This wall closes the exit end of a reflow oven's hinged hood and carries the cooling canopy. Datum: the middle of the hood's lower edge, y across, z up.

- Hood skin: 520 wide, 205 high, upper corners bevelled 65 x 45°, outer bend radius 2.4.
- Inside, two beams 20 wide and 30 high end against the wall at y = ±80, tops at z = 204. Two ribs, 20 x 4, lie on it at y = ±148, from z = 38 up.
- A mica pad behind the wall has an opening 270 wide and 24 high at the lower edge. Curtain strips swing out through it. Three M3 screws clamp the pad at z = 30, y = 0 and ±100.
- Canopy: 4.5 mm holes at y = ±134, z = 37 and 67. It weighs 14 N, centred 70 mm out.
- Fan leads: a grommet with a 16 mm neck at y = 105, z = 53.

The wall meets some flux vapour. Build rate: 400 a year.

Everything here meets a flat face, so the wall is one flat plate of 1.2 mm DC01, laser-cut with all its holes and without a fold. Its outline is the skin's own, with 2.4 mm corners, so the joint can be welded along the edge and ground flush. It is powder-coated with the welded hood.

The mouth is 266 wide and 24 high. It covers the mica pad's edges by 2 mm on each side and leaves the curtain's middle strips room to swing. Three 3.4 mm holes above it pass the M3 screws.

The canopy hangs on four M4 studs pressed into 4 mm holes, so nobody has to hold a screw from inside. Its moment is 14 x 70 = 980 N mm. Over two pairs of studs 30 mm apart, that pulls each upper stud with 980 / (2 x 30) = 16 N. The ribs start 4 mm outside the studs' centres and stiffen the thin plate there.

A 16.2 mm hole takes the grommet.

The part in CadQuery (millimetres):

```python
"""Hood exit end."""

import cadquery as cq

SKIN = 1.2  # painted panels
PLATE = 5
CLEAR = {3: 3.4, 3.5: 4, 4: 4.5, 5: 5.5, 6: 6.6, 8: 8.4, 10: 11, 12: 13, 14: 14.5}  # clearance hole for each thread
BASE_W = 520
SIDE_Y = BASE_W / 2
HOOD_H = 205
BEVEL = 65
MOUTH_W, MOUTH_H = 266, 24
CANOPY_W = 250
CANOPY_Z = 83
CANOPY_STUDS = [(side * (CANOPY_W / 2 + 9), CANOPY_Z - drop) for side in (-1, 1) for drop in (16, 46)]
CLAMP_H = 12
CLAMP_YS = (-100, 0, 100)
CLAMP_Z = MOUTH_H + CLAMP_H / 2
GROMMET_HOLE = 16.2
CANOPY_BUSH = (105, 53)

HOOD_PROFILE = [(SIDE_Y, 0), (SIDE_Y, HOOD_H - BEVEL), (SIDE_Y - BEVEL, HOOD_H), (BEVEL - SIDE_Y, HOOD_H), (-SIDE_Y, HOOD_H - BEVEL), (-SIDE_Y, 0)]


def hood_end():
    mouth = (
        cq.Workplane("YZ")
        .rect(MOUTH_W, 2 * MOUTH_H)
        .extrude(PLATE, both=True)
        .edges("|X")
        .fillet(2)
    )
    return (
        cq.Workplane("YZ")
        .polyline(HOOD_PROFILE)
        .close()
        .extrude(-SKIN)
        .edges("|X")
        .fillet(2 * SKIN)
        .cut(mouth)
        .pushPoints([(y, CLAMP_Z) for y in CLAMP_YS])
        .hole(CLEAR[3])
    )


end = (
    hood_end()
    .pushPoints(CANOPY_STUDS)
    .hole(4)
    .pushPoints([CANOPY_BUSH])
    .hole(GROMMET_HOLE)
)

result = end
```
